- Hinge pin in a hand pump's linkage. It joins a pair of flat links to the 20 mm wide piece between them.
- Across the joint: each link is 3 mm thick with 0.5 mm of play inside it, so the links' outer faces are 27 mm apart. All bores are 6 mm.
- Load: 3.3 kN on the joint at relief pressure, shared by the two links, reversing lightly with each stroke.
- The links swing a little on every stroke.
- Must be removable without a press, using a standard clip.
- Two per pump; 4,000 a year.

Each link passes 1.65 kN to the pin, so the shear at each gap is 1,650 / 27.7 = 60 MPa. The link's centre is 2 mm from the middle piece; that lever adds about 160 MPa of bending in a pin this thin. Mild steel would leave little in hand for repeated strokes, so I use 42CrMo4.

The shank is 5.94 mm in diameter, a close running fit in the 6 mm bores, and 27 mm long from head to groove. The joint's own side play is enough, so I add none here. A 10 × 2 mm head stops one side. On the other, a groove 5 mm in diameter and 0.75 mm wide takes a DIN 6799 clip, with 2 mm of pin beyond it. Head and end are chamfered 0.5 mm. The pin is turned, grooved and parted off in one chucking, then zinc plated.

The part in FreeCAD (millimetres):

```python
"""Pump link pin."""

import FreeCAD as App
import Part
from FreeCAD import Vector

SLIDE = 0.06
SIDE_PLAY = 0.5
PIN_D, PIN_HEAD, PIN_GROOVE, PIN_TIP = 6, (10, 2), (5, 0.75), 2  # for a DIN 6799 clip
SOCKET_W = 20
STRAP_T = 3
STRAP_Y = SOCKET_W / 2 + SIDE_PLAY

LINK_GRIP = 2 * (STRAP_Y + STRAP_T)
head = PIN_HEAD
d = PIN_D - SLIDE
grip = LINK_GRIP
neck = PIN_GROOVE
top = grip + neck[1] + PIN_TIP

pin = Part.makeCylinder(head[0] / 2, head[1], Vector(0, 0, -head[1])).multiFuse([
    Part.makeCylinder(d / 2, grip),
    Part.makeCylinder(neck[0] / 2, neck[1], Vector(0, 0, grip)),
    Part.makeCylinder(d / 2, PIN_TIP, Vector(0, 0, grip + neck[1])),
]).removeSplitter()
ends = [e for e in pin.Edges
        if min(abs(e.CenterOfMass.z + head[1]), abs(e.CenterOfMass.z - top)) < 1e-4]
pin = pin.makeChamfer(0.5, ends)

result = pin
Part.show(result)
```
